Each hanging ionizer probe ends in a housing for a potted 7 kV module, 14.5 × 26.5 × 75 mm, which is bedded in silicone. Above it, the housing meets a cap of 20 × 32 mm with 2.5 mm corners, whose skirt measures 16.6 × 28.6 mm with 1 mm corners and enters by 6 mm. Between cap and module the leads need a loop, about 35 to 40 mm deep. Below, a needle holder's M3 stud, 9 mm long, passes a guard 1.3 mm thick and the housing's floor, and must engage the module's thread by at least 5 mm. The housing insulates, resists flame and is wiped with diluted isopropanol. Four per unit, 2400 a year.

I make it a deep cup, open at the top, so one core pulls straight out and the mould needs no slides. At 2400 a year a simple mould pays. Flame-retardant ABS insulates well: 7 kV across a 1.5 mm wall is 4.7 kV/mm.

The cup is 116 mm deep outside. A 2 mm floor leaves 114 mm inside, of which the module takes 75 and the leads keep 39. The stud then enters the module by 9 - 1.3 - 2 = 5.7 mm, through a 3.4 mm hole.

The draft, half a degree a side, does a second job. The cavity is 17 × 29 mm at the mouth, where the cap's skirt fits with 0.2 mm along its sides and 0.08 mm at its corners. It narrows to 15 × 27 mm at the floor and centres the module there with 0.25 mm a side. Outside and inside taper alike, so the wall stays even.

The model, in CadQuery:

```python
"""Emitter body, drawn upside down. A cup with its mouth on z = 0 and its floor's underside on z = 116; its draft narrows it to a seat for the module."""

import cadquery as cq

CLEAR = {3: 3.4, 4: 4.5, 5: 5.5, 6: 6.6}
BODY_X, BODY_Y, BODY_R, BODY_WALL, BODY_TOP, BODY_END = 20, 32, 2.5, 1.5, 348, 464
FOOT_T = 2
DRAFT = 1

deep = BODY_END - BODY_TOP
outline = cq.Sketch().rect(BODY_X, BODY_Y).vertices().fillet(BODY_R)
bore = (
    cq.Sketch()
    .rect(BODY_X - 2 * BODY_WALL, BODY_Y - 2 * BODY_WALL)
    .vertices()
    .fillet(BODY_WALL)
)

cavity = cq.Workplane("XY").placeSketch(bore).extrude(deep - FOOT_T, taper=DRAFT / 2)
screw = cq.Workplane("XY").circle(CLEAR[3] / 2).extrude(deep)

body = (
    cq.Workplane("XY")
    .placeSketch(outline)
    .extrude(deep, taper=DRAFT / 2)
    .cut(cavity)
    .cut(screw)
)

result = body
```
